A small electrical box has to stand above a horizontal steel pipe, 168 mm in diameter, 4 m up on an outdoor field machine. Measured from the pipe's axis, the box's flat underside lies 257 mm up. Round its edge a drip rim, 294 mm long and 234 mm wide inside, hangs 22 mm lower, and the support has to stay within it. It is fixed by four M6 screws, 95 mm either side of its centre along the pipe and 35 mm either side across it. On the centreline, 70 mm either way along the pipe, two nuts of 8.7 mm diameter stand 2 mm out of the underside. Cable glands, 28 mm across the corners of their hexagons, hang from it in rows 76 mm either side of the centreline, and their cables need a free way down. The box weighs about 3 kg and shakes with the machine, so allow three times its weight. The support stays on the pipe for good, in rain and fertiliser spray. Five are needed a year.

The bracket has to lift the box 173 mm off the pipe's top and leave both rows of cables free. A C bent from one flat bar, 110 × 6 mm in S235, does this with a single upright at one end. The bar reaches 55 mm either side of the centreline, and the glands begin at 62 mm.

The lower arm has 190 mm of flat along the pipe's crown, but it touches the round pipe only on its centreline, and its long edges stand 84 − √(84² − 55²) = 20.5 mm clear, too far for a weld. So a slot 20 mm wide and 150 mm long is cut in from its free end along the centreline; the slot's edges lie only 0.6 mm off the pipe, and a fillet weld runs along each. The upper arm ends 20 mm beyond the outer screws. With 90 N at the box's centre, 126 mm from the upright, the moment is 11 N m. Over 110 × 6² / 6 = 660 mm³ that gives 17 MPa. At the slot's closed end, 80 mm from the load, 7.2 N m over the remaining 90 mm of width gives 13 MPa.

Both bends have a 6 mm inner radius, equal to the thickness. The four 6.6 mm screw holes and two 12 mm holes, which clear the nuts, are drilled in a jig after bending, so the bends cannot shift them. The bracket is galvanised together with the pipe after welding.

CAD program (CadQuery, mm):

```python
"""Box bracket."""

import cadquery as cq

PIPE_D = 168
PIPE_R = PIPE_D / 2
BOX_UP = 257
BOX = (290, 230, 248)
BOX_BRACKET_W = 110
BOX_BRACKET_T = 6
BOX_BRACKET_SLOT = (150, 20, 5)  # length from the foot's free end, width, corner: its edges are welded to the pipe
BOX_BOLTS = (95, 35)
BOX_RAIL_L = 170
BOX_RAIL_SCREWS = ((15 - BOX_RAIL_L / 2, 0), (BOX_RAIL_L / 2 - 15, 0))
CLEAR = {3: 3.4, 4: 4.5, 5: 5.5, 6: 6.6, 8: 9, 10: 11, 12: 13.5, 14: 15.5, 16: 17.5}  # ISO 273 medium

BOX_BRACKET_BACK, BOX_BRACKET_H, BOX_BRACKET_ARMS = 25 - BOX[0] / 2, BOX_UP - PIPE_R, (190, 235)


def make_box_bracket():
    """Its foot is welded to the pipe's top along the edges of a slot, and the tower box stands on its upper arm.

    z = 0 is the pipe's top, 84 mm above its axis; x runs along the pipe from the box's centre.
    """
    t, half, back, (low, top) = BOX_BRACKET_T, BOX_BRACKET_W / 2, BOX_BRACKET_BACK, BOX_BRACKET_ARMS
    high = BOX_BRACKET_H
    bracket = (
        cq.Workplane("XZ")
        .moveTo(back + low, 0)
        .lineTo(back, 0)
        .tangentArcPoint((-2 * t, 2 * t))
        .lineTo(back - 2 * t, high - 2 * t)
        .tangentArcPoint((2 * t, 2 * t))
        .lineTo(back + top, high)
        .lineTo(back + top, high - t)
        .lineTo(back, high - t)
        .tangentArcPoint((-t, -t))
        .lineTo(back - t, 2 * t)
        .tangentArcPoint((t, -t))
        .lineTo(back + low, t)
        .close()
        .extrude(half, both=True)
    )

    long, wide, corner = BOX_BRACKET_SLOT
    slot = (
        cq.Workplane("XY", origin=(back + low, 0, 0))
        .box(2 * long, wide, t, centered=(True, True, False))  # centred on the free end, so half of it cuts the foot
        .edges("|Z")
        .fillet(corner)
    )

    arm = cq.Workplane("XY", origin=(0, 0, high))
    bolts = arm.rarray(2 * BOX_BOLTS[0], 2 * BOX_BOLTS[1], 2, 2).circle(CLEAR[6] / 2).extrude(-t)
    screws = arm.pushPoints(BOX_RAIL_SCREWS).circle(12 / 2).extrude(-t)
    return bracket.cut(slot).cut(bolts).cut(screws)


result = make_box_bracket()
```
